Design the outer skin of the robot's front door, one of three round the body; 25 a year, indoors. Heights from the floor, angles from the door's middle, hinge side negative.

It lies on two ribs of 295 mm radius, at 362 and 732 mm, with M3 screws out to ±55.5°. Other M3 fittings: hinge blocks −57.2° (115, 821 mm), board rails −37° (590, 654), cable clamps ±46.8° (410), contact sensors ±25.5° (311) and 54° (682), earth screw 57.3° (315). Sonar bands: 2.2 mm screws at ±22.5° and ±52.5° (173.5, 758.5); their leads pass at −30° (168, 764). Latch: 12 mm, 50° (335).

A laser scanner turns 218 mm ahead of the robot's axis, beam at 476 mm, and looks over 180°, of which at least 160° must stay free.

Room: 110 to 826 mm. Opening, the door crosses an edge 111.5 mm high, passes under another at 825 mm and sags 3.5 mm. The next door's hinges reach in to 55.8°, below 116 and above 820 mm.

A single sheet of 5052-H32, 1.9 mm thick, is laser-cut flat with all its holes, rolled to a 297 mm outer radius and powder-coated black. The alloy rolls well, and the ribs hold the curve. The coating insulates, so a circle 10 mm across is masked round the earth screw's hole on the inside.

The scanner decides the main opening. A slot reaching 42.5° each way ends 219 mm ahead of the robot's axis, level with the scanner's, so only 0.3° is lost on each side. It runs from 460 to 493 mm. Beside it 17.2° of sheet remains at each end, 89 mm wide, to join the upper and lower halves.

The skin spans 59.7° each way, which leaves a 3 mm seam to the next door. Its lower edge lies at 115.5 mm, so a door that sags 3.5 mm still crosses the 111.5 mm edge. Only the last 6° at the hinge go down to 112 mm, where the hinge block sits. At the free edge two corners, 4.6 mm high, are cut away over the next door's hinges.

The part in build123d (millimetres):

```python
"""Front door skin."""

from math import degrees
from build123d import *

CLEAR = {3: 3.4, 4: 4.5, 5: 5.5, 6: 6.6, 8: 8.4, 6.35: 7.0}
FACETS = 24
DOORS = 3
FACET = 360 / FACETS
SKIN_R, SKIN_T, SKIN_BOTTOM, SKIN_TOP, SKIN_ANGLE = 297, 1.9, 112, 824, 59.7
SLOT_ANGLE, SLOT_BOTTOM, SLOT_TOP = 42.5, 460, 493
DOOR_SAG, SKIN_FOOT = 3.5, 6  # a door sinks under its own weight, so its lower edge stands this much higher, except for these degrees at the hinge
SONAR_ZS = (148, 784)
SONAR_SCREW_R = 25.5
STATIONS = [FACET * (k - 3.5) for k in range(FACETS // DOORS)]
BAND_STATIONS = [STATIONS[k] for k in (0, 2, 5, 7)]  # at these angles the sonar bands are screwed to the skin
RIB_T = 6.35
RIB_ZS = (362, 732)
RIB_SCREWS = (-55.5, -32.5, -22.5, -7.5, 17.5, 55.5)
BLOCK_ANGLE = -57.2
BLOCK_SCREW = 7
NOTCH_H = 4.6
SKIN_NOTCH = 4.2
LATCH_ANGLE = 50
LATCH_FRONT_Z = 335
LATCH_REAR_Z = 431
SENSOR_BOARD_ANGLE = -37
SENSOR_BOARD_Z = 622
RAIL_SCREW = 6
CONTACTS, CONTACT_PITCH = [(-25.5, 311), (25.5, 311), (54, 682)], 19
HARNESS_ANGLE = -30
HARNESS_SLOT = 1.2
HARNESS_ZS = (8, 33)
LOOM_ANGLE = 46.8
LOOM_CLAMP_Z = 410
LOOM_CLAMP_PITCH = 13
EARTH_SCREW = (57.3, 315)
OUTSIDE_CABLE = [(42.5, 673), (42.5, 420)]  # on the left door
SENSOR_BOARD_HOLES = (132, 64)


def half_section(*corners):
    """The sketch of a turned piece: corners (radius, height), with a third number where one is chamfered."""
    points = []
    for before, corner, after in zip(corners[-1:] + corners, corners, corners[1:] + corners[:1]):
        here = Vector(corner[:2])
        points += [here + (Vector(other[:2]) - here).normalized() * corner[2] for other in (before, after)] if len(corner) == 3 else [here]
    with BuildSketch(Plane.XZ) as section:
        Polygon(*points, align=None)
    return section.sketch


def sunk(d, depth, lead=0):
    """Cuts a flat-bottomed hole down from each current location, with a lead-in at its mouth."""
    mouth = [(d / 2, -lead), (d / 2 + lead, 0)] if lead else [(d / 2, 0)]
    with BuildPart() as hole:
        revolve(half_section((0, 0), (0, -depth), (d / 2, -depth), *mouth), Axis.Z)
    add(hole.part, mode=Mode.SUBTRACT)


def sector(inner, outer, angle):
    """Part of a ring about the robot's axis, reaching that angle to each side of -y."""
    with BuildSketch() as sketch:
        with BuildLine():
            arcs = [CenterArc((0, 0), radius, -90 - angle, 2 * angle) for radius in (inner, outer)]
            for end in (0, 1):
                Line(arcs[0] @ end, arcs[1] @ end)
        make_face()
    return sketch.sketch


def on_door(angle, radius, height):
    """A place on a door, with z pointing out of the robot and y up."""
    return Rot(0, 0, angle) * Pos(0, -radius, height) * Rot(90, 0, 0)


SKIN_INSIDE = SKIN_R - SKIN_T
BLOCK_ZS = (SKIN_BOTTOM + RIB_T / 2, SKIN_TOP - RIB_T / 2)
RAIL_ZS = [SENSOR_BOARD_Z + side * SENSOR_BOARD_HOLES[1] / 2 for side in (-1, 1)]
RIB_HOLES = [(-angle, RIB_ZS[0]) for angle in RIB_SCREWS] + [(angle, RIB_ZS[1]) for angle in RIB_SCREWS]
RAIL_HOLES = [(SENSOR_BOARD_ANGLE + side * RAIL_SCREW, z) for z in RAIL_ZS for side in (-1, 1)]
BLOCK_HOLES = [(BLOCK_ANGLE + side * degrees(BLOCK_SCREW / SKIN_R), z) for z in BLOCK_ZS for side in (-1, 1)]
LOOM_HOLES = [(side * LOOM_ANGLE, LOOM_CLAMP_Z + end * LOOM_CLAMP_PITCH / 2) for side in (-1, 1) for end in (-1, 1)]
SKIN_EDGE = SKIN_BOTTOM + DOOR_SAG
SKIN_NOTCHES = [(SKIN_FOOT, SKIN_ANGLE, SKIN_BOTTOM, SKIN_EDGE)] + [(SKIN_ANGLE, SKIN_NOTCH, low, low + NOTCH_H) for low in (SKIN_EDGE, SKIN_TOP - NOTCH_H)]
CONTACT_HOLES = [(angle, z + side * CONTACT_PITCH / 2) for angle, z in CONTACTS for side in (-1, 1)]
HOLDER_HOLES = [(angle, z + side * SONAR_SCREW_R) for z, side in zip(SONAR_ZS, (1, -1)) for angle in BAND_STATIONS]


def skin_holes(door):
    """Diameter, angle and height of each hole in the front, right or left skin."""
    spots = [(CLEAR[3], *at) for at in RIB_HOLES + RAIL_HOLES + BLOCK_HOLES + CONTACT_HOLES + LOOM_HOLES + [EARTH_SCREW]] + [(2.8, *at) for at in HOLDER_HOLES]
    spots += [(12.2, LATCH_ANGLE, LATCH_FRONT_Z if door == "front" else LATCH_REAR_Z)]
    return spots + [(10, *at) for at in OUTSIDE_CABLE if door == "left"]


def skin_windows(door):
    """Middle angle, half angle, bottom and top of each slot."""
    slots = [(HARNESS_ANGLE, HARNESS_SLOT, *sorted(z + side * rise for rise in HARNESS_ZS)) for z, side in zip(SONAR_ZS, (1, -1))]
    return slots + [(0, SLOT_ANGLE, SLOT_BOTTOM, SLOT_TOP)] * (door == "front")


door = "front"

with BuildPart() as skin:
    with BuildSketch(Plane.XY.offset(SKIN_BOTTOM)):
        add(sector(SKIN_INSIDE, SKIN_R, SKIN_ANGLE))
    extrude(amount=SKIN_TOP - SKIN_BOTTOM)
    for size in {d for d, _, _ in skin_holes(door)}:
        with Locations(*[on_door(angle, SKIN_R + 1, z) for d, angle, z in skin_holes(door) if d == size]):
            sunk(size, SKIN_T + 2)
    for middle, half, bottom, top in skin_windows(door) + SKIN_NOTCHES:
        with BuildSketch(Plane.XY.offset(bottom)):
            add(sector(SKIN_INSIDE - 1, SKIN_R + 1, half), rotation=middle)
        extrude(amount=top - bottom, mode=Mode.SUBTRACT)

result = skin.part
```
